Bell cranks lift the forks of a pallet jack. Each crank is a pair of these plates on a common hub. Datum: the pivot's axis, fork down; first number along the leg, second upward.

- Pivot at (0, 0): hub spigot of 28 mm.
- Roller pin at (90, 0), turning in a bush of 23 mm outside diameter. Load 1.8 kN.
- Link pin of 20 mm at (-15.7, -41.1). A ram pushes here with up to 8.2 kN a plate. The pin must be locked against sliding out.
- The crank swings 47°, and the roller rises.
- The floor is 72 mm below the pivot. The lowered fork's underside is 21 mm above it.
- Sideways there are 10.5 mm between the hub's shoulder and the roller.
- Eight per truck, 1600 a year, all alike.

Three holes at fixed places leave the outline and the thickness to choose. The outline is three round bosses joined by their tangents, which puts steel only where the forces run and cuts in one laser pass.

The room above and below sets the bosses. At the pivot a 20 mm radius stays 1 mm under the lowered fork. At the link 17 mm leaves 11 mm to the floor at the lowest point of the swing. The roller's boss has 19 mm.

A thickness of 10 mm just fits beside the roller. In S355 that is ample: 8.2 kN across the 14 × 10 mm of steel beside the link hole gives 59 MPa.

A hole for an M6 set screw runs in from the edge to the link pin and locks it. The holes of a pair are reamed in line after welding, so that the pins run true.

CAD program (CadQuery, mm):

```python
"""Crank plate."""

from math import acos, asin, atan2, cos, degrees, hypot, pi, radians, sin
import cadquery as cq

STROKE = 60
ROLLER_ARM, LINK_ARM = 90, 44
SWING = degrees(asin(STROKE / ROLLER_ARM))
LINK_Y, LINK_Z = -LINK_ARM * sin(radians(SWING / 2)), -LINK_ARM * cos(radians(SWING / 2))
PIN = 20
BUSH_D = 23
CRANK_T = 10
CRANK_SPIGOT = 28
CRANK_BOSS, ROLLER_BOSS, LINK_BOSS = 20, 19, 17


def hull(plane, *bosses):
    """Round bosses (x, y, radius), listed anticlockwise, joined by their tangents."""
    following = bosses[1:] + bosses[:1]
    angles = [
        atan2(y1 - y0, x1 - x0) - acos((r0 - r1) / hypot(x1 - x0, y1 - y0))
        for (x0, y0, r0), (x1, y1, r1) in zip(bosses, following)
    ]
    x, y, r = bosses[0]
    outline = cq.Workplane(plane).moveTo(x + r * cos(angles[0]), y + r * sin(angles[0]))
    for (x, y, r), a, b in zip(following, angles, angles[1:] + angles[:1]):
        middle = a + (b - a) % (2 * pi) / 2
        outline = outline.lineTo(x + r * cos(a), y + r * sin(a)).threePointArc(
            (x + r * cos(middle), y + r * sin(middle)),
            (x + r * cos(b), y + r * sin(b)),
        )
    return outline.close()


plate = (
    hull("YZ", (0, 0, CRANK_BOSS), (LINK_Y, LINK_Z, LINK_BOSS), (ROLLER_ARM, 0, ROLLER_BOSS))
    .moveTo(0, 0).circle((CRANK_SPIGOT + 0.2) / 2)
    .moveTo(ROLLER_ARM, 0).circle(BUSH_D / 2)
    .moveTo(LINK_Y, LINK_Z).circle(PIN / 2)
    .extrude(CRANK_T / 2, both=True)
)
drill = (
    cq.Workplane("XZ", origin=(0, LINK_Y - LINK_BOSS - 2, LINK_Z))
    .circle(6 / 2)
    .extrude(-(LINK_BOSS + 2))
)

result = plate.cut(drill)
```
